- Purpose: tie the tails of the light ribs in a solar drone's wing, so that they stay upright and at their pitch while thin skins pull on them.
- Datum: the main spar's axis. This part runs parallel to it, 885 mm behind and 44 mm below.
- Ribs: 3 mm thick and 506 mm apart. They are about 90 mm high here and can be pierced, but need their edges left whole.
- Each panel has four equal lengths of 4,050 mm, which meet inside a rib. A flat strip, 150 mm long, 22 mm high and 1 mm thick, joins them and passes through that rib with them.
- Load: 10 N of end push in one bay, from uneven skin tension. The wing's bending goes through the main spar.
- Air from -75 °C to a hot hangar.
- 48 lengths a year.

The only load is a small push along the part, so buckling between two ribs decides the shape. I choose a channel, 24 mm high with 6 mm flanges and a 0.5 mm wall, in phenolic laminate. It is no stock section, and a cured sheet can't be folded, so a laminator moulds it to order on a straight bar and saws it to length.

Its weaker axis has about 48 mm⁴. With a modulus near 7 GPa, a 506 mm bay buckles at π² x 7,000 x 48 / 506² = 13 N, even if the ribs only pin it. A flat strip with the same 17.5 mm² of material and 0.5 mm thickness would have 0.4 mm⁴ and fold at about 0.1 N.

The channel is 23 mm high inside, so the 22 mm joining strip lies against the web and goes through the rib in the same small slot. A length weighs a little under 100 g.

The model, in build123d:

```python
"""Rear spar, along X, with its origin in the middle of the web's front face.

It is drawn lying on its web: its height runs along Y, and its flanges point up Z, which is aft in the wing.
"""

from build123d import *

PANEL = 16200
STRIPS = 4  # lengths of rear spar and edge strip in a panel
REAR_SPAR = (-885, 32, 24, 6, 0.5)  # place in the wing (y from the main spar's axis, z from the chord plane 76 below that axis), height, flange, wall


def plate(outline, holes, thickness, plane=Plane.YZ):
    """A flat piece, centred on its plane."""
    with BuildPart() as piece:
        with BuildSketch(plane):
            add(outline)
            if holes:
                add(holes, mode=Mode.SUBTRACT)
        extrude(amount=thickness / 2, both=True)
    return piece.part


def oblong(x0, x1, y0, y1):
    return Face(Wire.make_polygon([(x0, y0), (x1, y0), (x1, y1), (x0, y1)]))


_, _, high, flange, wall = REAR_SPAR

result = plate(oblong(-high / 2, high / 2, 0, flange), [oblong(wall - high / 2, high / 2 - wall, wall, flange)], PANEL / STRIPS)
```
